This floor closes the underside of a food conveyor's base, 1,665 mm long and 520 wide, and lets crumbs through to two drawers. The base's sides end in 30 mm flanges turned inward, each with six M5 threads 17 mm in from the outer face, evenly spaced from 25 to 1,640 mm from the feed end; other covers stand flush at both ends. The drawers are centred 515 and 1,102 mm from the feed end, are 548 mm wide inside, and catch from 38 mm inside the front face to 18 mm inside the rear one. Their runners, 400 mm long, are welded underneath, starting 276 mm either side of each centre and ending 18 mm inside the rear face; a full drawer weighs 8 kg. Each drawer's latch tongue reaches up through the floor and bears on the rear flange's inner edge. Under the front flange, 17 mm in, stand four screw heads of 7.6 mm, at 749, 771, 846 and 868 mm. The floor must come off downward past them. 200 a year are needed.

The plant is a food plant, so the floor is of stainless 304, 2 mm thick, laser-cut with one bend at each end. A 1 mm sheet would be too thin: the strip between the openings bears half of each full drawer, 78 N in all, and about 35 N of that passes over 85 mm of bare sheet from the runners' front ends to the line of the front screws, which makes 3.0 N m on that sheet's section modulus of 8.7 mm³, or some 340 MPa, where 304 yields at about 210. The other 43 N hangs at the rear on the 30 mm edge behind the openings, for the nearest screws stand 138 and 186 mm to either side of the strip's middle; taken as hinged at those screws, the edge bears 2.9 N m beside the strip, at 1 mm on a section modulus of 5 mm³, or some 580 MPa. The 2 mm sheet brings these down to 86 and 146 MPa. The runners' designer is asked to make their webs 1 mm shallower, so that the drawers keep their height under the thicker floor, and the drawers' designer to set their grips 1 mm lower, for the heads of the floor's rear screws would otherwise clear them by only 0.25 mm. The two openings are 535 x 445 mm. Their sides lie 6.5 mm inside the drawers' walls, so crumbs can't miss, and 8.5 mm inside the runners, which leaves sheet to weld to. A 52 mm strip remains between them.

Both ends turn up 15 mm to stiffen the free edges. These returns are 450 mm long and so pass between the flanges, whose edges are 460 mm apart. Twelve 5.5 mm holes, 323 mm apart along each side, take the M5 screws. Four 9 mm holes clear the screw heads, so the floor drops off without disturbing them. The corners of the openings have a 10 mm radius, and the cut edges are broken because hands wipe here.

The model, in OpenSCAD:

```openscad
// Floor pan.

$fn = 96;

CLEAR_5 = 5.5;
CLEAR_8 = 9;
HALF = 260;
COVER_T = 2;  // the strip and the edges round the openings carry the full drawers
FLANGE = 30;
SCREW_Y = 243;
SCREW_MARGIN = 25;
BASE_LEFT = -715;
BASE_RIGHT = 950;
RETURN = 15;  // a cover's free end is turned in between the flanges
RETURN_HALF = HALF - FLANGE - 5;
DRAWER_XS = [-152, 435];
CRUMB_HOLE_W = 535;
CRUMB_HOLE_YS = [-215, HALF - FLANGE];
DRAWER_MAGNET_PITCH = 490;
DRAWER_SWITCH_SCREWS = 22;
OPENING_R = 10;

SCREWS = 6;
LENGTH = BASE_RIGHT - BASE_LEFT;
BEND_R = COVER_T;  // inside the bend
SETBACK = COVER_T + BEND_R;
eps = 0.01;

// Side view of the sheet with both ends turned up.
module section() {
    module core()
        translate([-LENGTH + SETBACK, BEND_R])
            square([LENGTH - 2 * SETBACK, RETURN + COVER_T]);

    intersection() {
        difference() {
            offset(r = BEND_R + COVER_T) core();
            offset(r = BEND_R) core();
        }
        translate([-LENGTH - 1, -COVER_T - 1])
            square([LENGTH + 2, RETURN + COVER_T + 1]);
    }
}

module hole(d) {
    translate([0, 0, -COVER_T - eps])
        cylinder(d = d, h = COVER_T + 2 * eps);
}

// The origin is the middle of the feed end, on the floor's upper face.
// The floor lies at negative x, and its front at negative y.
module cover() {
    difference() {
        union() {
            translate([-LENGTH + SETBACK, -HALF, -COVER_T])
                cube([LENGTH - 2 * SETBACK, 2 * HALF, COVER_T]);
            rotate([90, 0, 0])
                linear_extrude(2 * RETURN_HALF, center = true)
                    section();
        }
        pitch = (LENGTH - 2 * SCREW_MARGIN) / (SCREWS - 1);
        for (k = [0 : SCREWS - 1], side = [-1, 1])
            translate([-SCREW_MARGIN - k * pitch, side * SCREW_Y, 0])
                hole(CLEAR_5);
    }
}

module crumb_hole() {
    depth = CRUMB_HOLE_YS[1] - CRUMB_HOLE_YS[0];
    translate([0, 0, -COVER_T - eps])
        linear_extrude(COVER_T + 2 * eps)
            offset(r = OPENING_R)
                square([CRUMB_HOLE_W - 2 * OPENING_R, depth - 2 * OPENING_R], center = true);
}

difference() {
    cover();
    for (x = DRAWER_XS)
        translate([x - BASE_RIGHT, (CRUMB_HOLE_YS[0] + CRUMB_HOLE_YS[1]) / 2, 0])
            crumb_hole();
    // the pan comes off over the heads of the switches' screws
    for (i = [0, 1], s = [-1, 1])
        translate([DRAWER_XS[i] - (2 * i - 1) * DRAWER_MAGNET_PITCH / 2
                   + s * DRAWER_SWITCH_SCREWS / 2 - BASE_RIGHT, -SCREW_Y, 0])
            hole(CLEAR_8);
}
```
